Some wafer blades in a close stack can be unscrewed only from underneath. Each needs a piece on top that the screws pull down, so that the brittle ceramic is held evenly.

Datum: forward from the blade's rear end, sideways from its centre line, up from its top face.

- The blade is 75 mm wide and lies on its holder from 0 to 32 mm forward.
- Six M2 screws come up through holder and blade, 5 and 25 mm forward, at 0 and ±16 mm sideways. Their tips reach 1.5 mm above the blade.
- Two 2.5 mm dowels come up through the blade 16 mm forward, at ±28 mm.
- A sensor's cover starts 0.4 mm behind the blade.
- The next finger comes down to 2.1 mm above the blade.
- Load on the blade: 0.2 kg at 176 mm forward, and its own 0.14 kg at 123 mm.
- 400 a year, in a clean room.

There is no height for nuts under the next finger, so the plate itself carries the threads. At 1.5 mm thick it ends level with the screws' tips and leaves 0.6 mm free above. M2 has a 0.4 mm pitch, so each thread still gets over three turns.

That is enough. The load tips the blade over the holder's front edge with (0.2 × 144 + 0.14 × 91) × 9.81 = 410 N mm. The rear screws are 27 mm behind that edge, so the three of them share 15 N.

The plate covers the whole supported root, 32 × 75 mm, to spread the clamping over the ceramic. It is laser cut from stainless 304 sheet, which stays clean without a coating, and the six threads are drilled and tapped. Two 3 mm holes clear the dowels, so only blade and holder are located by them. The corners are rounded by 1 mm.

The part in CadQuery (millimetres):

```python
"""Tapped clamp plate. For a blade whose screws come from below. The blade's rear end is at x = 46, forward is -x, and its top face is at z = 1.2."""

import cadquery as cq

BLADE_ROOT = 14
BLADE_HALF = 37.5
CLAMP_LENGTH = 32
HOLDER_THICK = 5.4
CLAMP_THICK = 1.5
HOLDER_FACE = HOLDER_THICK / 2
BLADE_FACE = HOLDER_FACE - CLAMP_THICK
CLAMP_AT = [(BLADE_ROOT + x, y) for x in (7, 27) for y in (-16, 0, 16)]
UNDER_SCREW_D = 2
BLADE_PINS = [(BLADE_ROOT + 16, y) for y in (-28, 28)]
PIN_HOLE_D = 3

plate = (
    cq.Workplane("XY", origin=(BLADE_ROOT, 0, BLADE_FACE))
    .box(CLAMP_LENGTH, 2 * BLADE_HALF, CLAMP_THICK, centered=(False, True, False))
    .edges("|Z")
    .fillet(1)
    .faces(">Z")
    .workplane(origin=(0, 0, HOLDER_FACE))
    .pushPoints(BLADE_PINS)
    .hole(PIN_HOLE_D)
    .pushPoints(CLAMP_AT)
    .hole(UNDER_SCREW_D)
)

result = plate
```
